- Carries the electronics in a robot's tower, facing forward. 100 a year.
- Datum: centre line and ground; x runs to the right, seen from the front.
- Two painted posts, 30 mm square, stand with their inner faces 300 apart. Each has M4 threads in that face, 15 behind its front, at heights 320, 700 and 1,050.
- Nineteen units, each on two M4 screws one above the other. Middle x,height/spacing: 0,965/159; -131,965/85; 131,965/85; -20,805/129; 122,805/119; -131,805/109; -118,665/109; -38,665/99; 87,665/99; -72,520/109; 72,520/109; 0,520/69; -50,421/65; -50,345/65; -112,425/49; 118,439/49; -112,372/29; -112,325/35; 8,380/119.
- A circuit board on four M3 points, 86 x 54, middle 90,375.
- A sensor lead with a 12 mm bush passes at 100,325.
- Load: 8 kg, with driving shocks. Dry.

Eight kilograms spread over a tall area, with 42 fixing points, suit one laser-cut sheet: most holes come with the outline. I use 2 mm galvanised steel, which needs no paint in a dry tower.

The sheet is bent into a channel 299 mm wide and 770 high, from 300 to 1,070. That leaves 0.5 mm at each post for paint and bending error. The flanges are 28 mm deep. They stiffen the sheet along its height and lie against the posts' inner faces, where three 4.5 mm holes on each side take the screws.

Two millimetres hold under three turns of an M4 thread, so the units screw into clinch nuts pressed in from behind: 38 holes of 5.4 mm for M4 and four of 4.2 mm for the board's M3. A unit can then be changed from the front without a spanner behind the panel. A 12 mm hole takes the lead's bush.

CAD program (build123d, mm):

```python
"""Electronics panel."""

from build123d import *

CLEAR = {2.5: 2.9, 3: 3.4, 4: 4.5, 5: 5.5, 6: 6.6, 8: 9}
CLINCH = {3: (4.2, 6.3, 1.5), 4: (5.4, 7.9, 2), 6: (8.7, 11, 4)}
TRAY_HALF = 184
TRAY_T = 4
TUBE = 30
POST_Y = (205, 413)
POST_X = TRAY_HALF - TRAY_T - TUBE / 2
SHEET_T = 2
SHEET_PLAY = 0.5  # on each side of a channel that goes over or into the coated frame
PANEL_Z, PANEL_SCREW_Z = (300, 1070), (320, 700, 1050)
DOCK_SENSOR_AT = (100, 325)
ELECTRONICS = {
    "Arm controller": (230, 150, 75, 0, 965), "Computer": (190, 120, 55, -20, 805), "Router": (36, 110, 80, 122, 805),
    "Converter": (100, 90, 38, 72, 665), "Safety relay": (36, 100, 90, -118, 665), "Wheel driver": (100, 100, 36, 72, 520),
    "Contactor": (46, 56, 60, -50, 345), "Fuse holder": (60, 26, 30, -112, 325), "Charge relay": (60, 40, 36, -112, 425),
    "Precharge resistor": (50, 20, 16, -112, 372), "Fuse block": (50, 110, 34, 8, 380), "Dock relay": (36, 60, 30, 0, 520),
    "Release relay": (27, 76, 62, 131, 965), "Distribution block": (26, 100, 30, -131, 805)}
HAND_RELAY_AT = (118, 439)  # the hand charger's own charge relay
EAR = 9
POWER_BOARD_AT = (90, 375)
POWER_HOLES = (86, 54)
X, Y, Z = Vector(1, 0, 0), Vector(0, 1, 0), Vector(0, 0, 1)


def frame(at=(0, 0, 0), z=Z, x=None):
    """A place with its z along z; its x lies level unless given."""
    z = Vector(z).normalized()
    return Location(Plane(at, x or (X if abs(z.Z) > 0.99 else Z.cross(z)), z))


def corners(size, z=0, at=(0, 0)):
    return [Vector(at[0] + i * size[0] / 2, at[1] + k * size[1] / 2, z) for i in (-1, 1) for k in (-1, 1)]


def folded(plane, path, thickness, radius=None):
    """A bent sheet's section: path is one face, and the metal lies to its left."""
    path, radius = [Vector(p) for p in path], radius or thickness
    lefts = [Z.cross((b - a).normalized()) for a, b in zip(path, path[1:])]
    other = [p + (a + b) * thickness / (1 + a.dot(b)) for p, a, b in zip(path, lefts[:1] + lefts, lefts + lefts[-1:])]
    with BuildSketch(plane) as section:
        with BuildLine():
            Polyline(*path, *other[::-1], close=True)
        make_face()
        for p, q, a, b in zip(path[1:], other[1:], lefts, lefts[1:]):
            outer, inner = (p, q) if a.cross(b).Z > 0 else (q, p)
            fillet(section.vertices().sort_by_distance(inner)[0], radius)
            fillet(section.vertices().sort_by_distance(outer)[0], radius + thickness)
    return section.sketch


PANEL_HALF, PANEL_Y = POST_X - TUBE / 2 - SHEET_PLAY, POST_Y[1] - TUBE / 2 - SHEET_T


def on_side(side, x, points):
    """Places that look out of the right (1) or left (-1) side, from (y, z)."""
    return [frame((side * x, y, z), X * side) for y, z in points]


def on_front(y, points, way=-1):
    """Places that look forward (-1) or back (1), from (x, z)."""
    return [frame((x, y, z), Y * way) for x, z in points]


def pair(x, z):
    return [(-x, z), (x, z)]


def electronics_at(name):
    """Where the copies of a bought unit stand on the panel, as (x, z)."""
    *_, x, z = ELECTRONICS[name]
    return {"Wheel driver": pair(x, z), "Release relay": pair(x, z), "Converter": [(x - 110, z), (x + 15, z)], "Contactor": [(x, z), (x, z + 76)],
            "Charge relay": [(x, z), HAND_RELAY_AT]}.get(name, [(x, z)])


def ears(name):
    return [(0, way * (ELECTRONICS[name][1] + EAR) / 2) for way in (-1, 1)]


with BuildPart() as panel:
    path = [(-PANEL_HALF, TUBE - 2), (-PANEL_HALF, 0), (PANEL_HALF, 0), (PANEL_HALF, TUBE - 2)]
    extrude(folded(Plane.XY.offset(PANEL_Z[0]), path, SHEET_T), amount=PANEL_Z[1] - PANEL_Z[0], dir=Z)
    with Locations(*on_side(1, PANEL_HALF, [(POST_Y[1] - PANEL_Y, z) for z in PANEL_SCREW_Z])):
        Hole(CLEAR[4] / 2)
    with Locations(*on_front(0, [(x, z + dz) for name in ELECTRONICS for x, z in electronics_at(name) for _, dz in ears(name)])):
        Hole(CLINCH[4][0] / 2)
    with Locations(*on_front(0, [(p.X, p.Y) for p in corners(POWER_HOLES, 0, POWER_BOARD_AT)])):
        Hole(CLINCH[3][0] / 2)
    with Locations(*on_front(0, [DOCK_SENSOR_AT])):
        Hole(6)  # the dock sensor's lead

result = panel.part
```
